Turning body between base and shoulder of a welding robot; 400 a year. Origin: axis 1 at the mounting plane; x forward, y left, z up, in mm.

- Axis 1 is vertical; axis 2 runs along y at x 150, z 486.5. Each carries up to 1,000 N m.
- Main bearings 140 × 16 enter from below up to z 284, and from the right up to y −46. Rings with eight M6 on 164 clamp them; 120 mm seals follow.
- Lay-shaft bearings, 52 and 35 mm: x, y (−133.2, 75.2), (−181.8, 34); x, z (151.4, 333.5), (211.5, 312).
- Motors, pilot 80, four M6 on 100: x −215, y 0, face z 305; x 257.5, z 300.3, face y −25.
- Covers close at z 215 and y −115. Wheels of 276 mm run in oil.
- Cable carrier: two M6 at x 0, y −18, z 325 and 351.
- Cable cover: four M6 at y −25; x, z (195.6, 540.9), (95.6, 532.1), (−40, 425), (104, 335).

Two gear trains at right angles, each in its own oil, make this a pair of flat chambers grown together. At 400 a year that is a cored sand casting.

I choose ductile iron because it expands almost like the steel bearings. An aluminium seat of 140 mm would open by about 0.08 mm over 50 K and let the clamped ring move.

Walls are 6 mm, with heavy bosses behind the bearings and motors. In each chamber the main and lay-shaft seats are all bored from the open side, so one set-up can fix the distances between them. The main seats are 15.85 mm deep, so the 16 mm ring stands 0.15 mm proud and its clamp ring really presses on it.

Flanges 15 mm wide and 7 mm thick seal against the covers. In the lower chamber, slots 9 mm wide beside the upper bearings let out air that would otherwise keep oil away. There is also a 28 mm eye near the top.

The model, in build123d:

```python
"""Turret."""

from collections import namedtuple
from functools import cache
from math import acos, atan2, cos, degrees, hypot, radians, sin, tan
from build123d import *

Gear = namedtuple("Gear", "module teeth start end backlash", defaults=[0.025])  # backlash: in modules, off each tooth
Ring = namedtuple("Ring", "bore outside width")
Turned = namedtuple("Turned", "outside inside", defaults=[()])
Motor = namedtuple("Motor", "square circle screw pilot stator brake length shaft nose")
Cut = namedtuple("Cut", "kind name side at spots d deep frame", defaults=[Location()])


def polar(radius, angle, centre=(0, 0)):
    return centre[0] + radius * cos(radians(angle)), centre[1] + radius * sin(radians(angle))


def ring(d, count, first=0, centre=(0, 0)):
    return [polar(d / 2, first + 360 * k / count, centre) for k in range(count)]


def grid(us, vs):
    return [(u, v) for u in us for v in vs]


def box(u0, u1, v0, v1, r):
    """The four corner circles (u, v, radius) of a rounded rectangle."""
    return [(u1 - r, v0 + r, r), (u1 - r, v1 - r, r), (u0 + r, v1 - r, r), (u0 + r, v0 + r, r)]


def square(size, r, centre=(0, 0), angle=0):
    return [(*spot, r) for spot in ring((size - 2 * r) * 2 ** 0.5, 4, angle + 45, centre)]


def apart(a, b):
    """Centre distance of two spur gears."""
    return a.module * (a.teeth + b.teeth) / 2


def corner(a, b, across):
    """The angle between two sides of a triangle."""
    return degrees(acos((a * a + b * b - across * across) / (2 * a * b)))


def faced(name, side, at, circles, band=0, high=4, frame=Location()):
    """A face milled flat inside an outline; band notes how far in from the outline to mill, and does not change the solid."""
    return Cut("face", name, side, at, circles, band, high, frame)


def seat(name, side, floor, spots, d, high, frame=Location()):
    """A bore that fits, from its floor up."""
    return Cut("seat", name, side, floor, spots, d, high, frame)


def spotfaced(name, side, floor, spots, d, high, frame=Location()):
    return Cut("spot", name, side, floor, spots, d, high, frame)


def reamed(name, side, at, spots, d, deep, frame=Location()):
    return Cut("ream", name, side, at, spots, d, deep, frame)


def tapped(name, side, at, spots, size, deep, frame=Location()):
    return Cut("tap", name, side, at, spots, size, deep, frame)


DRAFT = 1.5
STOCK = 3
IRON_WALL = 6
NIP = 0.15
RIM_CUTTER = 20
PITCH = {3: 0.5, 4: 0.7, 5: 0.8, 6: 1, 8: 1.25, 10: 1.5, 12: 1.5, 16: 2}
CLEAR = {3: 3.4, 4: 4.5, 5: 5.5, 6: 6.6, 8: 9, 10: 11, 16: 18}
DRILL_POINT, LEAD_IN = 140, 0.5
CENTRE = [(0, 0)]
AXIS2 = (150, 486.5)
MAIN_MOTOR = Motor(92, 100, 6, 80, 88, 124, 155, 22, 30)
GEARS1_AT, GEARS2_AT = 195, -135
GEAR_JOINT = 20
GEAR_BACK = 100
MOTOR_FACE = 110
OUTPUT_WHEEL, FINAL_PINION = Gear(2, 136, 24, 56, 0.004), Gear(2, 17, 23, 57, 0.004)
SECOND_WHEEL, MIDDLE_PINION = Gear(1.5, 68, 57, 75, 0.006), Gear(1.5, 17, 56, 76, 0.006)
FIRST_WHEEL, MOTOR_PINION = Gear(1, 76, 42, 56, 0.015), Gear(1, 19, 41, 57, 0.015)
MAIN_BEARING = Ring(100, 140, 16)
MAIN_SEAL = Ring(100, 120, 8)
FAR_SEAL = Ring(95, 120, 7)
MAIN_CLAMP = Ring(128, 176, 6)
MAIN_CLAMP_CIRCLE = 164
FINAL_BEARING, MIDDLE_BEARING = Ring(25, 52, 15), Ring(15, 35, 11)
MAIN_SHOULDER = 73
FAR_SHOULDER = 77
MAIN_SEAT = MAIN_SHOULDER + MAIN_BEARING.width
BOSS_BACK = 1.5
SHAFT_END = 104
WINDOWS = ring(196, 8, 22.5)
MOTOR_REACH, MOTOR1_BEARING, MOTOR2_BEARING = 215, 180, -60
MIDDLE_REACH, FINAL_REACH = 185, apart(OUTPUT_WHEEL, FINAL_PINION)
MIDDLE_LAG = corner(MOTOR_REACH, MIDDLE_REACH, apart(FIRST_WHEEL, MOTOR_PINION))
FINAL_LAG = MIDDLE_LAG + corner(MIDDLE_REACH, FINAL_REACH, apart(SECOND_WHEEL, MIDDLE_PINION))
Train = namedtuple("Train", "axis at centre final middle motor clamp")
TRAIN1, TRAIN2 = (
    Train(axis, at, centre, polar(FINAL_REACH, bearing - FINAL_LAG, centre), polar(MIDDLE_REACH, bearing - MIDDLE_LAG, centre), polar(MOTOR_REACH, bearing, centre),
          ring(MAIN_CLAMP_CIRCLE, len(WINDOWS), first, centre))
    for axis, at, centre, bearing, first in (("z", GEARS1_AT, (0, 0), MOTOR1_BEARING, 30), ("y", GEARS2_AT, AXIS2, MOTOR2_BEARING, 0)))
DOWEL = 8
DISC, DISC_EDGE = [(0, 0, 190), (-70, 0, 205)], 275
SHOULDER = [(192, 514, 158), (110, 486, 172), (150, 277, 32), (248, 338, 102)]
DISC_SCREWS = [polar(176, a) for a in (-72, -25, 25, 72)] + [polar(191, a, DISC[1][:2]) for a in (97, 130, 163, 197, 230, 263)]
SHOULDER_SCREWS = [(114, 644), (213, 644), (298, 592), (329, 504), (326, 411), (318, 308), (222, 254), (138, 264), (48, 342), (-32, 420), (-42, 524), (16, 612)]
DISC_DOWELS, SHOULDER_DOWELS = [polar(177, 48), polar(192, 214, DISC[1][:2])], [(336, 458), (2, 372)]
SIDE_PLUG = (-20, 240)
SIDE_PLUG_FACE = 206
DISC_FILL, MOTOR1_FACE = (-140, -75), GEARS1_AT + MOTOR_FACE  # axis 1 is filled from above, to 24 under this face, which drowns every mesh and reaches well into the main and upper bearings; the plug breathes
OIL_WAY, OIL_WAY_TOP = 9, GEARS1_AT + GEAR_BACK - IRON_WALL - 1  # a slot beside each upper bearing lets the air out from over it
EYE, EYE_D = (8, 640), 28
SCOOP_LIP, SCOOP_REAR, SCOOP_TOP = 13, 38, 306  # the rib that edges the disc where it is cut away for the shoulder cover
BACK_RIB = [(20, 610, 28), (-45, 412, 36), (-68, 292, 22), (140, 292, 20), (140, 600, 30)]
HOOD_RIM = -34
HOOD_SCREWS = [polar(71, 50, AXIS2), polar(71, 140, AXIS2), (-40, 425), (104, 335)]
CARRIER_THICK = 6
CARRIER_FACE = -12
CARRIER_SCREWS = grid([0], (325, 351))
MOTOR2_FACE = GEARS2_AT + MOTOR_FACE
RIM_LAND, RIM_THICK = 15, 7  # the flange that seals against each gear cover


def train_cuts(train, circles, screws, dowels):
    """What is machined in the turret for one gear train."""
    near, far, at = "-" + train.axis, "+" + train.axis, train.at
    return [
        faced("cover face", near, at + GEAR_JOINT, [(u, v, r + 2) for u, v, r in circles], 50),
        faced("clamp ring face", near, at + MAIN_SHOULDER + NIP, [(*train.centre, MAIN_CLAMP.outside / 2 + 3)]),
        seat("main bearing", near, at + MAIN_SEAT, [train.centre], MAIN_BEARING.outside, MAIN_BEARING.width - NIP),
        seat("shaft seal", near, at + SHAFT_END + 1, [train.centre], FAR_SEAL.outside, SHAFT_END + 1 - MAIN_SEAT),
        tapped("clamp ring screws", near, at + MAIN_SHOULDER + NIP, train.clamp, 6, 12),
        *(cut for name, spot, bearing in (("final", train.final, FINAL_BEARING), ("middle", train.middle, MIDDLE_BEARING)) for cut in (
            seat(name + " shaft bearing", near, at + FAR_SHOULDER + bearing.width, [spot], bearing.outside, bearing.width - BOSS_BACK),
            spotfaced(name + " shaft relief", near, at + FAR_SHOULDER + bearing.width + 1, [spot], bearing.outside - 10, 1))),
        tapped("cover screws", near, at + GEAR_JOINT, screws, 8, 14),
        reamed("cover dowels", near, at + GEAR_JOINT, dowels, DOWEL, 10),
        faced("motor pad", far, at + MOTOR_FACE, square(106, 12, train.motor)),
        seat("motor pilot", far, at + MOTOR_FACE - 4, [train.motor], MAIN_MOTOR.pilot, 4),
        spotfaced("pinion hole", far, at + MOTOR_FACE - 24, [train.motor], 25, 20),
        tapped("motor screws", far, at + MOTOR_FACE, ring(MAIN_MOTOR.circle, 4, 45, train.motor), MAIN_MOTOR.screw, 12)]


TURRET_CUTS = [
    *train_cuts(TRAIN1, DISC, DISC_SCREWS, DISC_DOWELS), *train_cuts(TRAIN2, SHOULDER, SHOULDER_SCREWS, SHOULDER_DOWELS),
    spotfaced("spacer seats", "+y", MOTOR2_FACE, HOOD_SCREWS, 20, 4),
    tapped("spacers", "+y", MOTOR2_FACE, HOOD_SCREWS, 6, 11),
    spotfaced("carrier seats", "+y", CARRIER_FACE - CARRIER_THICK, CARRIER_SCREWS, 20, 4),
    tapped("carrier screws", "+y", CARRIER_FACE - CARRIER_THICK, CARRIER_SCREWS, 6, 12),
    spotfaced("oil plug seat", "+y", SIDE_PLUG_FACE, [SIDE_PLUG], 32, 5),
    tapped("oil plug", "+y", SIDE_PLUG_FACE, [SIDE_PLUG], 12, 24),
    spotfaced("filler seat", "+z", MOTOR1_FACE, [DISC_FILL], 32, 5),
    tapped("filler", "+z", MOTOR1_FACE, [DISC_FILL], 12, 20),
    *(faced("oil way", "-z", OIL_WAY_TOP, [(*polar(r, angle, centre), OIL_WAY / 2) for r in span], high=24)
      for centre, angle, span in ((TRAIN1.centre, 187.5, (56, 93)), (TRAIN1.final, -30, (19, 38)), (TRAIN1.middle, -10, (11, 28))))]


def point(axis, u, v, h):
    """The point h along an axis; u and v are the other two coordinates in alphabetical order."""
    return Vector({"x": (h, u, v), "y": (u, h, v), "z": (u, v, h)}[axis[-1]])


def way(side):
    return point(side, 0, 0, -1 if side[0] == "-" else 1)


def place(side, h, spot=(0, 0)):
    """A place whose z looks toward that side."""
    return Plane(point(side, *spot, h), point(side, 1, 0, 0), way(side)).location


def arcs(circles, inset=0):
    """Start, middle, end and centre of each arc of a line drawn taut round circles (u, v, radius), anticlockwise."""
    normals = []
    for (u0, v0, r0), (u1, v1, r1) in zip(circles, circles[1:] + circles[:1]):
        normals.append(degrees(atan2(v1 - v0, u1 - u0) - acos((r0 - r1) / hypot(u1 - u0, v1 - v0))))
    found = []
    for k, (u, v, r) in enumerate(circles):
        start, sweep = normals[k - 1], (normals[k] - normals[k - 1]) % 360
        radius = max(r - inset, 1)
        centre = polar((r - inset - radius) / cos(radians(min(sweep, 170) / 2)), start + sweep / 2, (u, v))
        found.append([*(polar(radius, start + sweep * part, centre) for part in (0, 0.5, 1)), centre])
    return found


def outline(axis, h, circles, inset=0):
    """The sketch that such a line encloses, across an axis at h."""
    if len(circles) == 1:
        u, v, r = circles[0]
        return Face(Wire.make_circle(r - inset, Plane(place(axis[-1], h, (u, v)))))
    bows = [[point(axis, *p, h) for p in bow[:3]] for bow in arcs(circles, inset)]
    return Face(Wire([edge for bow, after in zip(bows, bows[1:] + bows[:1]) for edge in (Edge.make_three_point_arc(*bow), Edge.make_line(bow[2], after[0]))]))


def tiers(axis, circles, *rows):
    """One outline carried along an axis through rows (height, inset, edge radius)."""
    with BuildPart() as body:
        loft([outline(axis, h, circles, inset) for h, inset, _ in rows], ruled=True)
        for h, _, radius in rows:
            if radius:
                fillet([e for e in body.edges() if all(abs((e @ t).dot(way(axis)) - h) < 1e-4 for t in (0, 0.5, 1))], radius)
    return body.part


def drum(axis, circles, foot, top, edge=0, inset=0, draft=DRAFT):
    """An outline drawn from foot to top with draft, its top edge rounded."""
    return tiers(axis, circles, (foot, inset, 0), (top, inset + abs(top - foot) * tan(radians(draft)), edge))


def posts(axis, spots, d, foot, top, edge=0, draft=0):
    return [drum(axis, [(*spot, d / 2)], foot, top, edge, 0, draft) for spot in spots]


def prism(axis, circles, foot, top, inset=0):
    return Solid.extrude(outline(axis, foot, circles, inset), way(axis) * (top - foot))


def lugs(axis, spots, d, centre, foot, top, reach=30):
    """Screw bosses that run into the wall, away from a centre."""
    return [prism(axis, [(*spot, d / 2), (*polar(reach, degrees(atan2(spot[1] - centre[1], spot[0] - centre[0])), spot), d / 2 + 4)], foot, top) for spot in spots]


def turned(shape):
    """A body of revolution about z from its outer and inner outline."""
    inside = shape.inside or [(0, shape.outside[0][1]), (0, shape.outside[-1][1])]
    with BuildPart() as body:
        with BuildSketch(Plane.XZ):
            Polygon(*((d / 2, z) for d, z in [*shape.outside, *reversed(inside)]), align=None)
        revolve(axis=Axis.Z)
    return body.part


def tube(bore, outside, start, end):
    return turned(Turned([(outside, start), (outside, end)], [(bore, start), (bore, end)]))


def drill_size(cut):
    """Diameter and full depth of the drill that opens a hole."""
    if cut.kind == "tap":
        return round(cut.d - PITCH[cut.d], 2), cut.deep + 2.5 * PITCH[cut.d]
    if cut.kind == "ream":
        return round(cut.d - 0.2, 2), cut.deep + 1
    return CLEAR[cut.d] if cut.kind == "sink" else cut.d, cut.deep


def hollow_of(cut):
    """What one cut takes away."""
    if cut.kind == "face":
        return [cut.frame * Solid.extrude(outline(cut.side, cut.at, cut.spots), way(cut.side) * cut.deep)]
    if cut.kind == "rim":
        return [place(cut.side, cut.at, spot) * tube(cut.d, cut.d + 2 * RIM_CUTTER, 0, cut.deep) for spot in cut.spots]
    if cut.kind == "spot":
        profile = [(cut.d, 0), (cut.d, cut.deep)]
    elif cut.kind == "back":
        profile = [(cut.d, -cut.deep), (cut.d, 0)]
    elif cut.kind == "seat":
        profile = [(cut.d, 0), (cut.d, cut.deep - LEAD_IN), (cut.d + 2 * LEAD_IN, cut.deep)]
    else:
        d, deep = drill_size(cut)
        profile = [(0, -deep - d / 2 / tan(radians(DRILL_POINT / 2))), (d, -deep)]
        if cut.kind == "sink":
            head = 2.24 * cut.d
            profile += [(d, (d - head) / 2), (head, 0)]
        else:
            profile += [(d, -cut.deep), (cut.d, -cut.deep)] * (d != cut.d) + [(cut.d, 0)]
    corners = [(0, profile[0][1])] * bool(profile[0][0]) + profile + [(0, profile[-1][1])]
    hole = Solid.revolve(Face(Wire.make_polygon([(d / 2, 0, z) for d, z in corners])), 360, Axis.Z)
    return [cut.frame * place(cut.side, cut.at, spot) * hole for spot in cut.spots]


def blend(bodies, radius):
    """Adds bodies to the part being built, with a fillet where they meet it."""
    add(bodies)
    if radius:
        fillet(edges(Select.NEW), radius)


def machine(cuts):
    """Takes a table of faces, seats and holes out of the part being built."""
    for kinds in (("face", "seat", "spot"), ("rim", "back"), ("drill", "ream", "tap", "sink")):
        if hollows := [hollow for cut in cuts if cut.kind in kinds for hollow in hollow_of(cut)]:
            add(hollows, mode=Mode.SUBTRACT)


def tip_diameter(gear):
    return gear.module * (gear.teeth + 2)


def disc_form(wall, foot):
    return tiers("z", DISC, (foot, wall, 0), (DISC_EDGE - wall * 0.7, wall + 2, 12 - wall), (GEARS1_AT + GEAR_BACK - wall, 62, 30))


def shoulder_form(wall, foot):
    return tiers("y", SHOULDER, (foot, wall, 0), (GEARS2_AT + GEAR_BACK - wall, wall + 2, 15 - wall))


def wheel_room(wall):
    return posts("z", CENTRE, tip_diameter(OUTPUT_WHEEL) + 12 + 2 * wall, GEARS1_AT, GEARS1_AT + OUTPUT_WHEEL.end + 5 + wall)


@cache
def turret_body():
    rim1, rim2 = GEARS1_AT + GEAR_JOINT - STOCK, GEARS2_AT + GEAR_JOINT - STOCK
    with BuildPart() as body:
        add(disc_form(0, rim1))
        add(drum("z", DISC, rim1 + 10, SCOOP_TOP + 10, 0, -3) & tiers("y", SHOULDER, (rim2 + 8, -5 - SCOOP_LIP, 0), (-230, -12 - SCOOP_LIP, 0))
            & prism("y", box(SCOOP_REAR, 260, rim1, SCOOP_TOP, 4), -230, 0))
        add(tiers("y", SHOULDER, (rim2 + STOCK + 1, -5, 0), (-230, -12, 0)), mode=Mode.SUBTRACT)
        add(shoulder_form(0, rim2))
        blend(tiers("y", [(*TRAIN2.motor, 72), (170, 268, 44)], (-104, 0, 12), (MOTOR2_FACE - 5, 2, 6)), 3)
        blend(tiers("y", BACK_RIB, (-53, 0, 4), (HOOD_RIM - 3, 0, 4)), 6)
        blend(tiers("y", [(*EYE, 31), (20, 560, 30), (170, 640, 30)], (-72, 0, 6), (-46, 0, 6)), 3)
        blend(drum("z", square(100, 10, TRAIN1.motor), DISC_EDGE - 10, MOTOR1_FACE + STOCK), 6)
        add(drum("y", square(98, 10, TRAIN2.motor), MOTOR2_FACE - 12, MOTOR2_FACE + STOCK))
        add(posts("z", CENTRE, 150, DISC_EDGE, GEARS1_AT + SHAFT_END, 2, DRAFT))
        blend(posts("y", [AXIS2], 164, -40, GEARS2_AT + SHAFT_END, 2, DRAFT), 2)
        add(posts("y", HOOD_SCREWS, 19, -40, MOTOR2_FACE + STOCK, 0, 3))
        add(posts("y", CARRIER_SCREWS, 20, -40, CARRIER_FACE - CARRIER_THICK + STOCK, 0, 3))
        blend(posts("y", [SIDE_PLUG], 30, 185, SIDE_PLUG_FACE + STOCK, 0, DRAFT), 3)
        blend(posts("z", [DISC_FILL], 30, DISC_EDGE, MOTOR1_FACE + STOCK, 0, DRAFT), 3)
        add(posts("y", [EYE], EYE_D, -80, -30), mode=Mode.SUBTRACT)
    return body.part


def train_bosses(train):
    """Bosses inside a gear chamber, for the bearings and under the motor."""
    back, axis = train.at + MOTOR_FACE, train.axis
    return [*posts(axis, [train.centre], MAIN_CLAMP.outside + 4, back, train.at + MAIN_SHOULDER - STOCK, 0, DRAFT),
            *posts(axis, [train.final], FINAL_BEARING.outside + 18, back, train.at + FAR_SHOULDER + BOSS_BACK, 0, DRAFT),
            *posts(axis, [train.middle], MIDDLE_BEARING.outside + 16, back, train.at + FAR_SHOULDER + BOSS_BACK, 0, DRAFT),
            drum(axis, square(96, 12, train.motor), back, train.at + 88)]


def sealing_rim(train, circles):
    top = train.at + GEAR_JOINT + RIM_THICK
    return prism(train.axis, circles, train.at - 1, top) - prism(train.axis, circles, train.at - 1, top, RIM_LAND)


@cache
def turret_room():
    with BuildPart() as lower:
        add(disc_form(IRON_WALL, GEARS1_AT))
        add(prism("y", SHOULDER, -230, GEARS2_AT + GEAR_JOINT + IRON_WALL, -12 - IRON_WALL), mode=Mode.SUBTRACT)
        add(shoulder_form(0, -200), mode=Mode.SUBTRACT)
        add(wheel_room(0))
        add(train_bosses(TRAIN1), mode=Mode.SUBTRACT)
        add(lugs("z", DISC_SCREWS + DISC_DOWELS, 22, (-35, 0), GEARS1_AT - 1, GEARS1_AT + GEAR_JOINT + 26), mode=Mode.SUBTRACT)
        add(posts("z", [(166, -66)], 26, GEARS1_AT + GEAR_JOINT + 3, DISC_EDGE), mode=Mode.SUBTRACT)  # fills the nook between a lug and the shoulder
        add(sealing_rim(TRAIN1, DISC), mode=Mode.SUBTRACT)
    with BuildPart() as upper:
        add(shoulder_form(IRON_WALL, GEARS2_AT))
        add(wheel_room(IRON_WALL), mode=Mode.SUBTRACT)
        add(train_bosses(TRAIN2), mode=Mode.SUBTRACT)
        add(lugs("y", SHOULDER_SCREWS + SHOULDER_DOWELS, 22, AXIS2, GEARS2_AT - 1, GEARS2_AT + GEAR_JOINT + 26), mode=Mode.SUBTRACT)
        add(posts("y", HOOD_SCREWS[2:], 20, -30, -47), mode=Mode.SUBTRACT)
        add(sealing_rim(TRAIN2, SHOULDER), mode=Mode.SUBTRACT)
    with BuildPart() as room:
        add([lower.part, upper.part])
        for train in (TRAIN1, TRAIN2):
            add(posts(train.axis, [train.centre], MAIN_BEARING.outside - 2 * STOCK, train.at + 50, train.at + MAIN_SEAT - STOCK))
            add(posts(train.axis, [train.centre], MAIN_SEAL.outside - 2 * STOCK, train.at + 50, train.at + SHAFT_END + 10))
        add(prism("y", box(-46, 46, GEARS1_AT + SHAFT_END - 3, GEARS1_AT + SHAFT_END + 12, 3), -62, -28) & prism("z", [(0, 0, 90)], GEARS1_AT + SHAFT_END, 400))
    return room.part


with BuildPart() as turret:
    add(turret_body())
    add(turret_room(), mode=Mode.SUBTRACT)
    machine(TURRET_CUTS)

result = turret.part
```
